This bracket holds a replaceable gripping pad on a finger. Datum: the finger's inner pin at mid height; x outward, y forward.

- Distal rod: 16 mm high, front face at y 14.6, flat out to x 9.8. Its dovetail is centred on x 2.6, with a neck 4.4 wide at mid height, flanks at 30°, 3 deep, narrowing upward by 2° per side. The bracket slides on from above.
- Pad: flat back at x −4.7. Three 2.5 × 6 screws at y 23, z ±4 and y 30, z 0, each needing 5 mm in the pad.
- Cover: cheeks 16.2 mm apart inside, ending at y 16.5, clamped by two screws on one line. The bracket must stop it turning about them. Its boss, 7 mm across, comes down to x −2.5 at y 30, with a bore 5 mm wide and 4 deep for the front screw's head. A rib at y 29 to 31 ties the boss to both flanks, from x −1.5 outward. Inside it is free to x 10.8 at y 18, x 7.8 at y 25 and x 2 at y 34.5; by the pad's back it is free to z ±10.8 at y 18 and z ±7.5 at y 34.5.

The pad takes 75 N outward at y 35. Dry, indoors; 400 a year.

The bracket must come off for a new pad yet sit without rattle. I make it 16.2 mm high, 0.1 mm proud of the distal rod on each side, so the cover's cheeks clamp it.

It is printed in PLA on its edge, with the socket upright and no supports. The socket has 0.1 mm of play across the flanks. Beside it, only a land 1.6 mm wide at the outer edge touches the rod; the rest of the shoulder is relieved by 0.3 mm. The outward grip presses on exactly that land, as far from the dovetail as the part allows.

A solid block carries the load forward and thins to a 2.2 mm plate at the nose, where the cover's boss backs it. Under the screw heads 1 mm is left, so 5 mm of each screw enters the pad. A ledge along the end of one cheek stops the cover turning, and it ties the socket's lips together.

The model, in FreeCAD:

```python
"""Tip support. Carries the tip on three screws and slides on the dovetail. It stands proud of the distal rod, so the shell's screws clamp it between the cheeks."""

import math
import FreeCAD as App
import Part
from FreeCAD import Vector

PLAY = 0.2  # between printed faces that pass each other
CLEARANCE = 2.8
HEAD_ROOM = 5.2
TIP_GRIP = 1.0
DISTAL_END = 14.6
DOVETAIL_X, DOVETAIL_NECK, DOVETAIL_L, DOVETAIL_ANGLE, DOVETAIL_TAPER = 2.6, 4.4, 3.0, 30.0, 2.0
DOVETAIL_PLAY, DOVETAIL_LIP, SOCKET_TOP = 0.1, 0.5, 8.3  # across the flanks; blunt edge of the socket; its end, under the ledge
LAND_W, SHOULDER_RELIEF = 1.6, 0.3
SEAM_X = -4.6  # between tip and shell
TIP_BACK = SEAM_X - PLAY / 2
SUPPORT_T, SUPPORT_BACK, SUPPORT_END, SUPPORT_NOSE = 2.2, 9.8, 35.0, 4.0
SUPPORT_SLOPE = [(SUPPORT_BACK, 18.0, 2), (8.4, 21.0, 4)]  # follows the shell's back
KEY_BACK, KEY_END, KEY_TOP = 8.0, 20.0, 9.3  # the support's ledge, along the end of the shell's cheek
WEDGE_END = (3.4, 28.6)  # the support's block runs out under the pad, up to the shell's rib
CHEEK_Z, CHEEK_END = 8.1, 16.5
BOSS_Y = 30.0
BOSS_D = 7.0
TIP_SCREWS = [(23.0, 4.0), (23.0, -4.0), (BOSS_Y, 0.0)]  # (y, z)


def outline(corners, z=0.0):
    """A closed wire at height z from corners (x, y) or (x, y, radius)."""
    points = [Vector(c[0], c[1], z) for c in corners]
    starts, ends, arcs = [], [], []
    for i, (x, y, *radius) in enumerate(corners):
        p = points[i]
        if not any(radius):
            starts.append(p)
            ends.append(p)
            arcs.append(None)
            continue
        r = radius[0]
        u = (points[i - 1] - p).normalize()
        v = (points[(i + 1) % len(points)] - p).normalize()
        half_angle = u.getAngle(v) / 2
        setback = r / math.tan(half_angle)
        middle = p + (u + v).normalize() * (r / math.sin(half_angle) - r)
        starts.append(p + u * setback)
        ends.append(p + v * setback)
        arcs.append(Part.Arc(starts[-1], middle, ends[-1]).toShape())
    edges = []
    for i, arc in enumerate(arcs):
        if arc:
            edges.append(arc)
        edges.append(Part.LineSegment(ends[i], starts[(i + 1) % len(starts)]).toShape())
    return Part.Wire(edges)


def mirrored(corners):
    return [(-c[0], *c[1:]) for c in reversed(corners)]


def dovetail_section(z, length, lip=0.0, play=0.0):
    """The dovetail at height z, from inside the distal rod; its flanks begin at lip beyond the rod's end."""
    neck = (DOVETAIL_NECK + play) / 2 - z * math.tan(math.radians(DOVETAIL_TAPER))
    flare = math.tan(math.radians(DOVETAIL_ANGLE))
    half = [(neck + lip * flare, DISTAL_END - 1), (neck + lip * flare, DISTAL_END + lip), (neck + length * flare, DISTAL_END + length, 0.4)]
    return outline(half + mirrored(half)).translated(Vector(DOVETAIL_X, 0, z))


top, bottom, thickness = CHEEK_Z, -CHEEK_Z, SUPPORT_BACK - TIP_BACK
X = Vector(1, 0, 0)

pad_corners = [(DISTAL_END, top), (SUPPORT_END - SUPPORT_NOSE, top), (SUPPORT_END, top - SUPPORT_NOSE),
               (SUPPORT_END, bottom + SUPPORT_NOSE), (SUPPORT_END - SUPPORT_NOSE, bottom), (DISTAL_END, bottom)]
pad_points = [Vector(TIP_BACK, y, z) for y, z in pad_corners]
pad = Part.Face(Part.makePolygon(pad_points + pad_points[:1])).extrude(X * SUPPORT_T)

block = Part.Face(outline([(TIP_BACK, DISTAL_END), (SUPPORT_BACK, DISTAL_END), *SUPPORT_SLOPE, WEDGE_END, (TIP_BACK, WEDGE_END[1])],
                          bottom)).extrude(Vector(0, 0, top - bottom))

# the ledge keys the shell against turning on its screws, and ties the socket's lips together
ledge = Part.Face(outline([(TIP_BACK, CHEEK_END), (KEY_BACK, CHEEK_END, 1), (KEY_BACK, KEY_END, 1), (TIP_BACK, KEY_END)],
                          top)).extrude(Vector(0, 0, KEY_TOP - top))
support = pad.fuse(block).removeSplitter().fuse(ledge).removeSplitter()

socket = Part.makeLoft([dovetail_section(z, DOVETAIL_L + PLAY, DOVETAIL_LIP, DOVETAIL_PLAY) for z in (bottom - 1, SOCKET_TOP)], True, True)
support = support.cut(socket)

# the shoulders are relieved up to the land
relief = Part.makeBox(thickness, SHOULDER_RELIEF, top - bottom,
                      Vector(SUPPORT_BACK - LAND_W - thickness, DISTAL_END, bottom))
support = support.cut(relief)

for y, z in TIP_SCREWS:
    support = support.cut(Part.makeCylinder(CLEARANCE / 2, thickness, Vector(TIP_BACK, y, z), X))
    support = support.cut(Part.makeCylinder(HEAD_ROOM / 2, thickness - TIP_GRIP, Vector(TIP_BACK + TIP_GRIP, y, z), X))

# seat of the shell's boss
seat = Part.makeCylinder(BOSS_D / 2 + 2 * PLAY, thickness - SUPPORT_T, Vector(TIP_BACK + SUPPORT_T, BOSS_Y, 0), X)
support = support.cut(seat)

result = support.removeSplitter()
Part.show(result)
```
